Background: a gearmotor turns the roll joint of an inspection robot through one spur pair. Design the small gear. All distances are from the gearmotor's mounting face.

Requirements:
- Mate: 52 teeth, module 1.5, 20° pressure angle, centres 52.5 mm apart, face from 27 to 37 mm.
- Motor shaft: 12 mm diameter, ending at 28 mm. Its 4 mm wide key lies from 6 to 26 mm and stands 7.5 mm from the axis. A circlip takes the room up to 2.9 mm.
- A double-row bearing with a 20 mm bore sits from 13.5 to 26.5 mm. It must carry all tooth side force, as the gearhead may take torque only.
- Torque: 18 N·m, peak 25 N·m, both ways, at low speed.
- Ten a year, running in dry gas.

The centres fix the tooth count: 2 × 52.5/1.5 − 52 = 18. At 25 N·m the teeth carry 25/0.0135 = 1,850 N. Over a 10 mm face that is about 400 MPa at the root (form factor 0.31), so I choose 42CrMo4 with hardened teeth.

Gear and hub are one piece. The hub is ground to 20.01 mm for a light press in the bearing, and runs from 3 mm, just clear of the circlip, to a 23 mm shoulder at 26.5 mm. The shoulder sets the teeth half a millimetre ahead of the bearing, which keeps their overhang from its middle to 12 mm.

A plain 12 mm bore runs right through, so the keyway can be broached in one pull. It reaches 7.8 mm from the axis: 0.3 mm over the key, with about 2 mm of hub left outside it.

The blank is turned from bar and hobbed.

CAD program (CadQuery, mm):

```python
"""Roll pinion. Its hub runs in a bearing of its own, so the gearhead takes torque alone"""

from math import acos, cos, degrees, pi, radians, sin, tan
import cadquery as cq

PITCH_SHAFT = (12, 28)
PINION_BEARING = (20, 37, 13)
PINION_JOURNAL = 20.01
HOUSING_LIP = 1.5
ROLL_MODULE, ROLL_TEETH, BACKLASH = 1.5, (18, 52), 0.1
ROLL_PLATE_T = 12
ROLL_PINION = (27, 37)
ROLL_PINION_BACK = 3
ROLL_KEY = (4, 20)
ROLL_KEYWAY = 7.8


def polar(r, angle):
    return r * cos(radians(angle)), r * sin(radians(angle))


def sleeve(outer, low, high):
    return cq.Workplane("XY", origin=(0, 0, low)).circle(outer).extrude(high - low)


def keyway(width, reach, low, high):
    """A broached keyway toward the plane's x."""
    return cq.Workplane("XY", origin=(0, 0, low)).box(reach, width, high - low, centered=(False, True, False))


def half_tooth(module, teeth, r, backlash):
    """Half the angle that an involute tooth of 20 degrees takes up at radius r."""
    pitch, pressure = module * teeth / 2, radians(20)
    at = acos(min(1, pitch * cos(pressure) / r))
    return (pi * module / 2 - backlash) / (2 * pitch) + tan(pressure) - pressure - tan(at) + at


def spur_teeth(body, module, teeth, low, high):
    """Cuts the gaps of a spur gear with a tooth on +x."""
    pitch, step = module * teeth / 2, 360 / teeth
    root = pitch - 1.25 * module
    flank = [(r, step / 2 - degrees(half_tooth(module, teeth, r, BACKLASH))) for r in (root + 0.35 * module, pitch, pitch + 1.1 * module)]
    foot = flank[0][1] - degrees(0.2 * module / root)
    left = [polar(r, a) for r, a in flank]
    right = [polar(r, -a) for r, a in flank]
    gap = (
        cq.Workplane("XY", origin=(0, 0, low))
        .moveTo(*left[0])
        .threePointArc(left[1], left[2])
        .lineTo(pitch + 1.3 * module, 0)
        .lineTo(*right[2])
        .threePointArc(right[1], right[0])
        .lineTo(*polar(root, -foot))
        .lineTo(*polar(root, foot))
        .close()
        .extrude(high - low)
    )
    for k in range(teeth):
        body = body.cut(gap.rotate((0, 0, 0), (0, 0, 1), (k + 0.5) * step))
    return body


shoulder = ROLL_PLATE_T + HOUSING_LIP + PINION_BEARING[2]
pinion = (
    sleeve(ROLL_MODULE * (ROLL_TEETH[0] + 2) / 2, *ROLL_PINION)
    .union(sleeve(11.5, shoulder, ROLL_PINION[0]))
    .union(sleeve(PINION_JOURNAL / 2, ROLL_PINION_BACK, shoulder))
    .cut(sleeve(PITCH_SHAFT[0] / 2, 0, ROLL_PINION[1]))
    .cut(keyway(ROLL_KEY[0], ROLL_KEYWAY, 0, ROLL_PINION[1]))
)

result = spur_teeth(pinion, ROLL_MODULE, ROLL_TEETH[0], *ROLL_PINION)
```
